Steel clamps squeeze the yokes of an indoor transformer core from front and rear, yet must not touch the core, which is earthed through a single strap. Between the yoke's outermost sheets, 90 mm high, and the clamp's flat back there is a gap of 14 mm, which a spacer has to fill while it passes on the squeeze. Along the yoke, the space for it is 435 mm long, between the 90 mm wide liners of tie plates that stand 525 mm apart. Rods and bands press each clamp with up to 40 kN, which two spacers must be able to carry alone, and 2400 spacers a year are needed.

Its task is to carry 20 kN in plain compression and to insulate. A second contact between core and clamp would give stray currents a loop through the earth strap. G10, a glass-epoxy laminate, is stiff enough to keep the core tight and needs only sawing.

The thickness is the 14 mm of the gap. The height of 90 mm is that of the outermost sheets; the next ones lie farther back, so a taller spacer would press on nothing.

The length of 420 mm leaves 7.5 mm to the tie-plate liner at each end, enough to place the piece by eye. Using nearly all of the room spreads the squeeze: 20,000/(420 x 90) = 0.53 MPa. It is a plain rectangular slab without holes, bonded to the yoke so that it stays in place until the clamp is drawn up.

The model, in build123d:

```python
"""Clamp liner, lying on the face that is bonded to the yoke: its 90 mm height runs along x, its 420 mm length along y and its thickness along z."""

from build123d import *

ON_BASE = (Align.CENTER, Align.CENTER, Align.MIN)
WEB_Y = 155  # back of each clamp
CORE_STEPS = [(170, 108), (160, 122), (130, 133), (110, 137), (90, 141)]
(CORE_W, MAIN_PACKET_Y), CORE_Y, SHEET_T = CORE_STEPS[0], CORE_STEPS[-1][1], 0.27
CLAMP_LINER_L, CLAMP_LINER_H, CLAMP_LINER_T = 420, 90, WEB_Y - CORE_Y
length = CLAMP_LINER_H
width = CLAMP_LINER_L
height = CLAMP_LINER_T

with BuildPart() as piece:
    Box(length, width, height, align=ON_BASE)

result = piece.part
```
